Design the flexible body of a vacuum cup that lifts 0.75 kg by a level face at -60 kPa, with a factor of four. Heights are measured down from the adapter's collar face.

- **Adapter:** 6 mm stem; barb 8 mm across at 6.5, tapering to 5 mm at 9; air passage 3.5 mm.
- **Loose brass ring:** from 0.5 to 4.5, bore 10 mm, outside 15 mm, inside groove 12 mm across from 1.5 to 3.5. It stops the body widening over the barb. The body must support it from below and keep it from riding up, yet let it come off by hand with the stem inside.
- **Work:** thin, lightly oiled sheet, up to 4 degrees off level. It must not dish, or rise more than 2.5 mm.

Room: 32 mm across, down to 16. A snag pulls 29.5 N. Service is at 0 to 120 °C. We need 100,000 a year, cheaply.

Four times 7.4 N at -60 kPa needs 490 mm², so the suction circle is 25 mm, inside a 28 mm lip. Oil and price point to nitrile, at 50 Shore A. Compression moulding suits it, because the rubber stretches off the core that forms the barb pocket.

The skirt thickens from 0.25 mm at the lip edge toward the neck, so the edge follows the work and the root springs back. Six ribs, 1.8 mm above the lip plane, end the stroke and support thin sheet. Eighteen low ribs add grip and leave air channels. They fall to 0.05 mm toward the lip so as not to lift it.

A 5.5 mm land seals on the 6 mm stem and bears on the barb's shoulder. The ring sits on a step where the neck narrows from 13 to 10 mm. Three lugs, 0.75 mm proud, snap into its groove. The gaps between them give the rubber somewhere to go when the stem fills the socket.

The model, in FreeCAD:

```python
"""Suction cup. Nitrile, 50 Shore A, as moulded; the origin is the middle of the lip plane."""

import FreeCAD as App
import Part
from FreeCAD import Vector
from math import radians, tan

RING_H = 4
RING_BORE = 10  # clears the 9.8 collar of the ZP series adapter
LIP_D = 28
SUCTION_D = 25  # inner edge of the flat sealing band
LIP_EDGE = 0.25  # a land in place of a knife edge
SKIRT_ANGLE = 32
ROOT_R = 2  # blend from skirt to neck
HEIGHT = 14
NECK_D = 13
SEAT_Z = 9.5  # step that the lock ring sits on
UPPER_NECK_D = RING_BORE  # the ring slides on by hand, and then keeps the neck from widening over the barb
TOP_D = 9  # where the neck's chamfer ends
LUG_R = 0.75
LUGS = 3
LUG_PLAN_R = 3  # seen from above each is a crescent that runs out into the neck, so the ring twists on
STEM_LENGTH = 9
SOCKET_D = 6
SOCKET_CHAMFER = 1
LAND_D = 5.5  # grips the stem and seals on it
LAND_LENGTH = 1
LAND_LEAD_IN = 0.5
BARB_D = 8
BARB_TIP_D = 5
BARB_LENGTH = 2.5
BORE_D = 4
BORE_LENGTH = 1
RIBS = 6  # evenly spaced
RIB_Z = 1.8
RIB_INNER_D = 5
RIB_OUTER_D = 16
RIB_INNER_W = 1.2
RIB_OUTER_W = 2
RIB_EDGE_R = 0.3
RIB_ROOT = 0.1  # overlap of every rib with the skirt
SHORT_RIBS = 18  # evenly spaced
SHORT_RIB_ARC = 15
SHORT_RIB_INNER_D = 14
SHORT_RIB_OUTER_D = 22
SHORT_RIB_INNER_H = 0.15
SHORT_RIB_OUTER_H = 0.05  # low enough to leave the lip pressed on the work before any vacuum
ROOT_Z = LIP_EDGE + (LIP_D - NECK_D) / 2 * tan(radians(SKIRT_ANGLE))
LUG_Z = SEAT_Z + RING_H / 2
FLOOR_Z = HEIGHT - STEM_LENGTH
SHOULDER_Z = FLOOR_Z + BARB_LENGTH
LAND_Z = SHOULDER_Z + LAND_LENGTH
CROWN_Z = FLOOR_Z - BORE_LENGTH
Z_AXIS = Vector(0, 0, 1)


def underside_z(d):
    """Height of the skirt's inner cone at diameter d."""
    return CROWN_Z * (SUCTION_D - d) / (SUCTION_D - BORE_D)


def polygon_face(points):
    """Flat face inside a closed run of points."""
    return Part.Face(Part.makePolygon(points + points[:1]))


def turned(profile, arc=360):
    """Solid turned about Z from (radius, z) points, starting at +X."""
    return polygon_face([Vector(r, 0, z) for r, z in profile]).revolve(Vector(), Z_AXIS, arc)


def polar(shape, count, start_angle=0):
    """Evenly spaced copies of a shape about Z."""
    return [shape.rotated(Vector(), Z_AXIS, start_angle + i * 360 / count) for i in range(count)]


def main_rib():
    """One tapered rib along +X, with a level face that runs out into the inner cone."""
    face = polygon_face([
        Vector(BORE_D / 2, -RIB_INNER_W / 2, RIB_Z),
        Vector(RIB_OUTER_D / 2, -RIB_OUTER_W / 2, RIB_Z),
        Vector(RIB_OUTER_D / 2, RIB_OUTER_W / 2, RIB_Z),
        Vector(BORE_D / 2, RIB_INNER_W / 2, RIB_Z),
    ])
    rib = face.extrude(Vector(0, 0, underside_z(RIB_INNER_D) + RIB_ROOT - RIB_Z))
    long_edges = [e for e in rib.Edges
                  if abs(e.CenterOfMass.z - RIB_Z) < 0.01 and e.Length > RIB_OUTER_W + 0.01]
    rib = rib.makeFillet(RIB_EDGE_R, long_edges)
    return rib.cut(Part.makeCylinder(RIB_INNER_D / 2, CROWN_Z))


def short_rib():
    """One low sector on the inner cone, lower toward the lip."""
    inner_z, outer_z = underside_z(SHORT_RIB_INNER_D), underside_z(SHORT_RIB_OUTER_D)
    return turned([
        (SHORT_RIB_INNER_D / 2, inner_z - SHORT_RIB_INNER_H),
        (SHORT_RIB_OUTER_D / 2, outer_z - SHORT_RIB_OUTER_H),
        (SHORT_RIB_OUTER_D / 2, outer_z + RIB_ROOT),
        (SHORT_RIB_INNER_D / 2, inner_z + RIB_ROOT),
    ], SHORT_RIB_ARC)


def neck_lug():
    """One lug: half a torus toward +X, whose crest stands LUG_R proud of the neck."""
    sweep_r = LUG_PLAN_R - LUG_R
    centre = Vector(UPPER_NECK_D / 2 - sweep_r, 0, LUG_Z)
    # -180 to 180 keeps the seam on the inner side, within the neck
    torus = Part.makeTorus(sweep_r, LUG_R, centre, Z_AXIS, -180, 180, 180)
    return torus.rotated(centre, Z_AXIS, -90)


long_rib, low_rib, lug = main_rib(), short_rib(), neck_lug()

# Skirt and neck
cup = turned([
    (0, CROWN_Z),
    (BORE_D / 2, CROWN_Z),
    (SUCTION_D / 2, 0),
    (LIP_D / 2, 0),
    (LIP_D / 2, LIP_EDGE),
    (NECK_D / 2, ROOT_Z),
    (NECK_D / 2, SEAT_Z),
    (UPPER_NECK_D / 2, SEAT_Z),
    (UPPER_NECK_D / 2, HEIGHT - (UPPER_NECK_D - TOP_D) / 2),
    (TOP_D / 2, HEIGHT),
    (0, HEIGHT),
])
cup = cup.makeFillet(ROOT_R, [e for e in cup.Edges if abs(e.CenterOfMass.z - ROOT_Z) < 0.01])

# Lugs, the first centred on -X
cup = cup.multiFuse(polar(lug, LUGS, 180)).removeSplitter()

# Vacuum bore, barb pocket, sealing land and socket
cup = cup.cut(turned([
    (0, 0),
    (BORE_D / 2, 0),
    (BORE_D / 2, FLOOR_Z),
    (BARB_TIP_D / 2, FLOOR_Z),
    (BARB_D / 2, SHOULDER_Z),
    (LAND_D / 2, SHOULDER_Z),
    (LAND_D / 2, LAND_Z),
    (SOCKET_D / 2, LAND_Z + LAND_LEAD_IN),
    (SOCKET_D / 2, HEIGHT - SOCKET_CHAMFER),
    (SOCKET_D / 2 + SOCKET_CHAMFER, HEIGHT),
    (0, HEIGHT),
]))

# Ribs; each main rib points at a channel between two short ribs
cup = cup.multiFuse(polar(long_rib, RIBS)).removeSplitter()
cup = cup.multiFuse(polar(low_rib, SHORT_RIBS, (360 / SHORT_RIBS - SHORT_RIB_ARC) / 2)).removeSplitter()

result = cup
Part.show(result)
```
